The robot's trailing sensor wheel hangs on a 6 mm axle that turns freely and slides 3 mm out and 4 mm in. I need the bush that holds the axle's slippery liner upright in the sensor plate.

The plate is 4 mm acrylic with an 11 mm hole. Measure from its lower face. The liner is 8.06 mm outside, comes in from below, and has a flange that stays under the plate; its length will follow yours. The axle's plain part ends 28 mm up. An 8 mm long collar on it must come to rest on your upper end after the 3 mm of outward travel.

A knock on the wheel can put 20 N sideways, 35 mm below the plate. Water drips here. Five a year.

The knock makes a moment of 20 N × 35 mm = 0.7 N m, and the plate's 4 mm alone would be a poor guide for it. The bush should be as long as the axle allows: 28 − 8 − 3 = 17 mm at most. I take 15 mm, which leaves 2 mm above the collar. The liner's upper end then bears about 0.7 / 0.015 = 47 N, and its lower end 20 N more.

It is turned from PVC, which stands water and can be glued to acrylic. The outside is 10.94 mm, leaving 0.06 mm for adhesive in the plate's hole. The 8 mm bore is reamed, so the liner presses in with 0.06 mm of interference.

The lower end lies flush with the plate, where the liner's flange covers it. The upper end has a 0.5 mm chamfer outside and stays flat within it, as the collar's stop.

The part in FreeCAD (millimetres):

```python
"""Swivel bush."""

import FreeCAD as App
import Part
from FreeCAD import Vector

BUSH_D, BUSH_L, BUSH_BORE = 11, 15, 8
BUSH_FIT, BUSH_CHAMFER = BUSH_D - 0.06, 0.5


def rod(d, z0, z1):
    """Cylinder along z."""
    return Part.makeCylinder(d / 2, z1 - z0, Vector(0, 0, z0))


def circles(part, d):
    """The round edges of that diameter, lowest first."""
    edges = [e for e in part.Edges if isinstance(e.Curve, Part.Circle) and abs(e.Curve.Radius - d / 2) < 1e-4]
    return sorted(edges, key=lambda e: e.CenterOfMass.z)


bush = rod(BUSH_FIT, 0, BUSH_L).cut(rod(BUSH_BORE, 0, BUSH_L))
bush = bush.makeChamfer(BUSH_CHAMFER, [circles(bush, BUSH_FIT)[-1]])

result = bush
Part.show(result)
```
